On top of an acid pump's chamber, a loose 12.7 mm PTFE ball lets liquid out and not back. This part keeps the ball over its seat, lets it lift about 4 mm some 2.6 times a second, and carries the liquid on into a manifold. Heights count from the pump's flat top. The port below is 19 mm deep, threaded M30 x 2 for the first 15.5 mm and plain, 28 mm wide, below that; in its flat floor is a 9.5 mm way, whose edge is the ball's seat. The manifold comes straight down over the part with a 20 mm socket, from 9.5 to 21.5 mm, that leads to a 9.5 mm way. Flow is at least 5 L/min and pressure at most 6 bar. The lifted ball mustn't block the way out. Both joints must seal against strong acids and bases, without metal. Yearly need: 100.

PTFE is safe with the acids and turns well from rod; hexagon and bypass are then milled. The ball runs in a 17 mm bore, 12.5 mm deep. Shut, it sinks 2.1 mm into its seat, and at the top it sinks as far into the 9.5 mm outlet, so it lifts 12.5 - 8.4 = 4.1 mm. The ring round the ball has 100 mm², more than the 71 mm² of the bore.

At the top the ball would plug that outlet. A slot across the cage's roof, 16.5 x 6 mm and 5 mm deep, leads the liquid past it.

The part screws down until its 22.6 mm rim meets the port's floor. An O-ring round the rim is squeezed from 2 to 1.5 mm there, and the 36 mm hexagon stays 0.5 mm clear of the pump. The upper end is a plain 19.8 mm spigot with its own O-ring, so that the manifold can plug on without turning.

CAD program (build123d, mm):

```python
"""Outlet check cage."""

from build123d import *

PFA_BORE = 9.5
LEAD_IN = 0.8
SPIGOT_PLAY = 0.2
CHECK_THREAD = 30
CHECK_DEEP = 19
CHECK_OUT = 21
CAGE_D = 17
CAGE_L = 12.5
CHECK_NOSE = 6.5
CHECK_GAP = 0.5
CHECK_FLATS = 36
BYPASS_W = 6
BYPASS_L = 5
CHECK_RIM, CHECK_SEAL = 22.6, 1.5  # an O-ring of 2 mm cord round a check's rim is squeezed to that height on the port's floor
CHECK_NECK = 27  # the relief behind a check's thread lies below its roots, DIN 76
CHECK_HEX, CHECK_SPIGOT, CHECK_GROOVE, CHECK_RING_Z = 9, 20, (16.7, 2.7), 16  # a check's spigot plugs into a manifold
UP = (Align.CENTER, Align.CENTER, Align.MIN)
CUT = Mode.SUBTRACT
RELIEF = 3
NECK = 2.4


def round_bar(d, z0, z1, points=((0, 0),), mode=Mode.ADD):
    """Cylinders along z, in the open part."""
    with Locations(*[(x, y, z0) for x, y in points]):
        Cylinder(d / 2, z1 - z0, align=UP, mode=mode)


def bore(d, z0, z1, points=((0, 0),)):
    round_bar(d, z0, z1, points, CUT)


def hexagon(flats, z0, z1, mode=Mode.ADD):
    with BuildSketch(Plane.XY.offset(z0)) as outline:
        RegularPolygon(flats / 2, 6, major_radius=False)
    extrude(outline.sketch, z1 - z0, mode=mode)


def profile(*points):
    """Half section of a round piece from (diameter, z) corners."""
    with BuildSketch(Plane.XZ) as section:
        Polygon(*[(d / 2, z) for d, z in points], align=None)
    return section.sketch


def ring_groove(root, width, z):
    """For an O-ring, round the z axis of the open part."""
    revolve(profile((root, z - width / 2), (root + 6, z - width / 2), (root + 6, z + width / 2), (root, z + width / 2)), Axis.Z, mode=CUT)


slotted = True

nose, start, end = CHECK_THREAD - NECK, CHECK_NOSE - CHECK_DEEP, CHECK_GAP - RELIEF
with BuildPart() as check:
    round_bar(CHECK_SPIGOT - SPIGOT_PLAY, CHECK_HEX, CHECK_OUT)
    chamfer(check.edges().sort_by(Axis.Z)[-1], LEAD_IN)
    ring_groove(*CHECK_GROOVE, CHECK_RING_Z)
    hexagon(CHECK_FLATS, CHECK_GAP, CHECK_HEX)
    revolve(profile((0, -CHECK_DEEP), (CHECK_RIM, -CHECK_DEEP), (CHECK_RIM, CHECK_SEAL - CHECK_DEEP), (nose, CHECK_SEAL - CHECK_DEEP), (nose, start - 0.5),
                    (CHECK_THREAD, start + 0.5), (CHECK_THREAD, end), (CHECK_NECK, end), (CHECK_NECK, CHECK_GAP), (0, CHECK_GAP)), Axis.Z)
    bore(CAGE_D, -CHECK_DEEP, CAGE_L - CHECK_DEEP)
    bore(PFA_BORE, -CHECK_DEEP, CHECK_OUT)
    if slotted:
        with BuildSketch(Plane.XY.offset(CAGE_L - CHECK_DEEP)):
            SlotOverall(CAGE_D - 0.5, BYPASS_W)  # the lifted ball can't shut the port
        extrude(amount=BYPASS_L, mode=CUT)

result = check.part
```
